Close the underside of a mini servo that stands in a 28.4×13.6 mm pocket. Take heights in mm from the pocket's floor.

The case above meets this part at 5.7, where it measures 28.2×13.4. A skirt 0.6 high hangs from the case there, its outer face 0.6 inside the outline. Four 1.4 mm screws enter from below at ±12.4 and ±4.9 from the centre; their heads are 2.4 across and 0.8 high and must not stand out.

A circuit board, 25.4×10.8 and 0.8 thick, with corners notched round the screws, is pressed up against stops with its underside at 1.55. Solder points and leads reach down to 1.1 and must touch nothing. The board may not rattle by more than 0.2. Expect dust and damp grass, and 200,000 pieces a year.

A shallow tray in PBT-GF30, moulded with 0.6° of draft, does all of this in one piece, except that it doesn't keep water out: against that the board needs a lacquer.

The floor is 0.8 mm thick, which leaves about 0.3 mm under the longest leads, and still 0.2 mm when board and leads are lacquered. Each corner has a recess 0.8 mm deep, so the screw heads finish flush with the floor. The plastic over these recesses forms ledges at 1.35 mm. They sit 0.2 mm under the bare board's corners, of which the lacquer takes up to 0.1 mm, and keep it on its stops without a further part.

At the rim the wall is stepped back by 0.5 mm, so that it overlaps the skirt with 0.1 mm of play. This hinders dust, but it is no seal against water. Damp grass can wet the board, so the board's designer is asked for a protective lacquer, at most 0.05 mm thick on each face. Its solder points are coated as thinly after soldering, before this part goes on. The ledges are set for this lacquer: at 1.4 mm they would leave it only 0.05 mm of play, and a slightly thick board could hold the seam open.

The gate sits in a dimple 0.25 mm deep in the middle of the underside, so its mark cannot lift the servo off the pocket's floor. A low pad inside keeps the floor's thickness there. Its top, 2.3 mm across, stands at 1.05 mm, and its side slopes down to the floor. Coated solder points can reach down to 1.0 mm, and to 0.9 mm when the board drops onto the ledges. At that height the pad is 3.3 mm across, so the board's designer is also asked to keep the tips of leads and solder points outside that circle.

The model, in CadQuery:

```python
"""Bottom cover."""

import math
import cadquery as cq

CASE_L = 28.2
CASE_W = 13.4
CORNER_R = 0.7
EDGE_R = 0.5
LOWER_SEAM = 5.7
UPPER_SEAM = 18.4
DRAFT = 0.6
WALL, ROOF = 1.0, 0.8  # side walls; floor
LAP_T = 0.5
LAP_H = 0.6
INSIDE_R = 0.2
SCREW_X, SCREW_Y = 12.4, 4.9
SCREW_CLEAR = 1.6
POST_R = 1.55
RECESS_R, RECESS_DEPTH = 1.7, 0.8
DIMPLE_D, DIMPLE_DEPTH, GATE_D, GATE_Z = 2.3, 0.25, 0.9, 0.08
DECK_T = 0.8
DECK_Z = UPPER_SEAM - DECK_T
MOTOR_L = 15.0
BOARD_T = 0.8
BOARD_GAP, BOARD_PLAY = 0.25, 0.2  # the board stands off the motor on three rests, and the bottom cover's ledges shut it in; lacquer on its two faces takes up to 0.1 of the play
BOARD_Z = DECK_Z - MOTOR_L - BOARD_GAP - BOARD_T
LEDGE_Z = BOARD_Z - BOARD_PLAY
SCREWS = [(sx * SCREW_X, sy * SCREW_Y) for sx in (-1, 1) for sy in (-1, 1)]


def tan(angle):
    return math.tan(math.radians(angle))


def lean(z):
    """How far the draft has drawn the case's walls in at a height."""
    return abs(z - LOWER_SEAM) * tan(DRAFT)


def case_outline(z, inset=0.0):
    inset += lean(z)
    return (
        cq.Sketch()
        .rect(CASE_L - 2 * inset, CASE_W - 2 * inset)
        .vertices()
        .fillet(max(CORNER_R - inset, 0.3))
    )


def corner_pads(radius, height):
    """Four pads that reach from the corners to a radius round each screw."""
    side = 8.0
    return (
        cq.Workplane("XY")
        .rarray(2 * (SCREW_X - radius) + side, 2 * (SCREW_Y - radius) + side, 2, 2)
        .rect(side, side)
        .extrude(height)
        .edges("|Z")
        .fillet(radius)
    )


def room_outline(z, wall, post_r):
    """The inside of a case part, between its walls and corner posts."""
    inset = wall + lean(z)
    return (
        cq.Sketch()
        .rect(CASE_L - 2 * inset, 2 * (SCREW_Y - post_r))
        .rect(2 * (SCREW_X - post_r), CASE_W - 2 * inset)
        .clean()
        .vertices("not (>X or <X or >Y or <Y)")
        .fillet(post_r)
        .reset()
        .vertices(">X or <X or >Y or <Y")
        .fillet(0.25)
    )


def drafted(sketch, top, bottom, end_r=0.0):
    """A prism down from top whose sides lean in from its sketch, with its far edges rounded by end_r."""
    prism = (
        cq.Workplane("XY", origin=(0, 0, top))
        .placeSketch(sketch)
        .extrude(bottom - top, taper=DRAFT)
    )
    if end_r:
        prism = prism.faces("<Z").edges().fillet(end_r)
    return prism


def turned(points, x=0.0, y=0.0):
    """A solid of revolution about an upright axis, from (radius, z) points."""
    return (
        cq.Workplane("XZ")
        .polyline(points)
        .close()
        .revolve(360, (0, 0, 0), (0, 1, 0))
        .translate((x, y, 0))
    )


def seat(d, mouth, floor, x, y, taper, lead_in):
    """A blind bore with a lead-in at its mouth; d holds at the floor."""
    r = d / 2 + (mouth - floor) * tan(taper)
    return turned([(0, mouth), (r + lead_in, mouth), (r, mouth - lead_in), (d / 2, floor), (0, floor)], x, y)


lap_z = LOWER_SEAM - LAP_H - 0.1
cover = (
    drafted(case_outline(LOWER_SEAM), LOWER_SEAM, 0, end_r=EDGE_R)
    .cut(corner_pads(RECESS_R, RECESS_DEPTH))
    .cut(drafted(case_outline(LOWER_SEAM, LAP_T), LOWER_SEAM, lap_z))
    .cut(drafted(room_outline(lap_z, WALL, POST_R), lap_z, LEDGE_Z, end_r=INSIDE_R / 2))
    # The ledges over the screw recesses keep the board on its rests
    .cut(drafted(room_outline(LEDGE_Z, WALL + 0.2, RECESS_R + ROOF - 0.2), LEDGE_Z, ROOF, end_r=INSIDE_R))
)
for x, y in SCREWS:
    cover = cover.cut(seat(SCREW_CLEAR, lap_z, RECESS_DEPTH, x, y, DRAFT, 0.1))

# The gate's dimple, with a pad behind it that keeps the floor even
cover = cover.union(
    turned([(0, ROOF), (DIMPLE_D / 2 + 0.8, ROOF), (DIMPLE_D / 2, ROOF + DIMPLE_DEPTH), (0, ROOF + DIMPLE_DEPTH)])
)
cover = cover.cut(
    turned([(0, 0), (DIMPLE_D / 2, 0), (DIMPLE_D / 2 - 0.3, DIMPLE_DEPTH), (GATE_D / 2 + 0.05, DIMPLE_DEPTH), (GATE_D / 2, GATE_Z), (0, GATE_Z)])
)

result = cover
```
